What we need is the spring contact for a 16 A mains connector, three to a cord and 180,000 a year. Distances run from the connector's face; heights are from the blade's middle.

A blade 6 wide and 2 thick arrives through a slot 2.6 high, and must first touch metal between 6.45 and 8. The three contacts together should hold the inlet with 15 to 60 N, so 5 to 20 N each.

The contact lives in a plastic pocket, 7.4 wide and 6 high, that begins at 3.6. From 22 back, a groove 4.1 high widens the pocket to 4.3 on one side and 4.9 on the other. The groove's front end can take the pull, and a cap at 28.1 can take the push. A 1.5 mm² stranded core comes in from behind along the 4.9 side, and its joint must end before 33. Rooms reach 45 °C.

A holding force of 5 to 20 N from a 2 mm blade suggests two leaves that grip it from both faces. I stamp them in a progressive die from half-hard brass strip, 1.0 mm thick, and tin them.

The throat is 1.1 mm, so each leaf gives 0.45. I estimate 13 N a leaf, to be measured. At a friction of 0.27 to 0.45 that holds with 7 to 12 N. The leaf is 3.6 wide and grows to 4.8 at its root, 13.4 mm behind the throat, where 13 N makes about 220 MPa.

The lips gape 2.9 mm, more than the slot, so a blade cannot butt on them. It first touches at about 7.3.

Behind the leaves, a U channel from 22 to 28 fits the groove. Its front edges stop on the groove's end and its back edges on the cap. A narrow neck leads to wings, rolled onto the strands in a B, that end at 32.5.

CAD program (OpenSCAD, mm):

```openscad
// Socket contact.

$fn = 96;

PLAY = 0.1;
STRANDS_D = 1.3;
STRIP = 1;
BEND_R = 1;
CHANNEL_GAP = 2.1;
WEB_Y = 4.9;
EDGE_Y = 4.2;
LEAF_W = 3.6;  // a leaf widens to its root
ROOT_Y = 3;
FORK_R = 1;
THROAT = 1;  // the bend's radius opens the throat to 1.1; it is coined to within 0.05
LIP_GAP = 2.8;
LIP_X = 6.8;  // IEC 60320: a blade first touches 6.45 to 8 behind the face
THROAT_X = 8.3;
KNEE_X = 12.5;
BOX_X = 22;
BOX_END = 28;
WING_X = 29;
WING_END = 32.5;
NECK_H = 2.4;
WING_H = 4.2;
CURL_R = 1.15;
POCKET_H = 6;
EPS = 0.01;
CHANNEL_H = CHANNEL_GAP + 2 * STRIP;
FOLD_Y = WEB_Y - CHANNEL_H / 2;
STRANDS_AT = [WEB_Y - STRIP - PLAY - STRANDS_D / 2, 0];
LEAF = [
    for (p = [[BOX_X + EPS, CHANNEL_GAP], [KNEE_X, CHANNEL_GAP], [THROAT_X, THROAT], [LIP_X, LIP_GAP]])
        [p[0], (p[1] + STRIP) / 2]
];

crimped = true;

function unit(v) = v / norm(v);

// The polyline moved sideways, with mitred corners.
function beside(points, distance) =
    let (
        last = len(points) - 1,
        normals = [
            for (i = [0 : last - 1])
                let (d = unit(points[i + 1] - points[i])) [-d[1], d[0]]
        ]
    )
    [
        for (i = [0 : last])
            let (n1 = normals[max(i - 1, 0)], n2 = normals[min(i, last - 1)])
                points[i] + (n1 + n2) * (distance / (1 + n1 * n2))
    ];

// The arc that rounds corner p on the way from a to b.
function bend(a, p, b, radius) =
    let (
        u = unit(a - p),
        v = unit(b - p),
        half = acos(u * v) / 2,
        inward = unit(u + v),
        along = unit(v - u),
        centre = p + inward * radius / sin(half),
        steps = 24
    )
    [
        for (i = [0 : steps])
            let (t = (90 - half) * (2 * i / steps - 1))
                centre + radius * (along * sin(t) - inward * cos(t))
    ];

under = beside(LEAF, STRIP / 2);
over = beside(LEAF, -STRIP / 2);

module leaf_profile() {
    polygon([
        under[0],
        each bend(under[0], under[1], under[2], BEND_R),
        each bend(under[1], under[2], under[3], BEND_R + STRIP),
        under[3],
        over[3],
        each bend(over[3], over[2], over[1], BEND_R),
        each bend(over[2], over[1], over[0], BEND_R + STRIP),
        over[0]
    ]);
}

// a leaf's outline
module outline() {
    polygon([
        [0, LEAF_W / 2],
        [0, -LEAF_W / 2],
        [KNEE_X, -LEAF_W / 2],
        [BOX_X, -ROOT_Y],
        [BOX_END, -ROOT_Y],
        [BOX_END, FOLD_Y],
        [BOX_X, FOLD_Y],
        each bend([BOX_X, FOLD_Y], [BOX_X, LEAF_W / 2], [0, LEAF_W / 2], FORK_R)
    ]);
}

module leaf() {
    intersection() {
        rotate([90, 0, 0])
            linear_extrude(2 * EDGE_Y, center = true)
                leaf_profile();
        linear_extrude(POCKET_H)
            outline();
    }
}

module slot(width) {
    hull()
        for (y = [FOLD_Y - 2 * WEB_Y, FOLD_Y])
            translate([y, 0])
                circle(d = width);
}

// the channel's outside, from the back of its fold to that height
module kept(height) {
    intersection() {
        slot(CHANNEL_H);
        translate([WEB_Y - height, -CHANNEL_H])
            square([height + STRIP, 2 * CHANNEL_H]);
    }
}

module channel(height) {
    difference() {
        kept(height);
        slot(CHANNEL_GAP);
    }
}

// the wings are rolled into the strands to a B
module crimp() {
    difference() {
        union() {
            kept(CHANNEL_H / 2);
            for (side = [1, -1])
                translate([FOLD_Y, side * (CHANNEL_H / 2 - CURL_R)])
                    circle(CURL_R);
            translate([FOLD_Y, 0])
                circle(d = CHANNEL_GAP);
        }
        translate(STRANDS_AT)
            circle(d = STRANDS_D);
    }
}

// extrudes a section in y and z from start to end along x
module along_x(start, end) {
    translate([start, 0, 0])
        rotate([90, 0, 90])
            linear_extrude(end - start)
                children();
}

union() {
    leaf();
    mirror([0, 0, 1])
        leaf();

    along_x(BOX_X, BOX_END)
        channel(WEB_Y + EDGE_Y);
    along_x(BOX_END, WING_X)
        channel(NECK_H);
    along_x(WING_X, WING_END)
        if (crimped)
            crimp();
        else
            channel(WING_H);
}
```
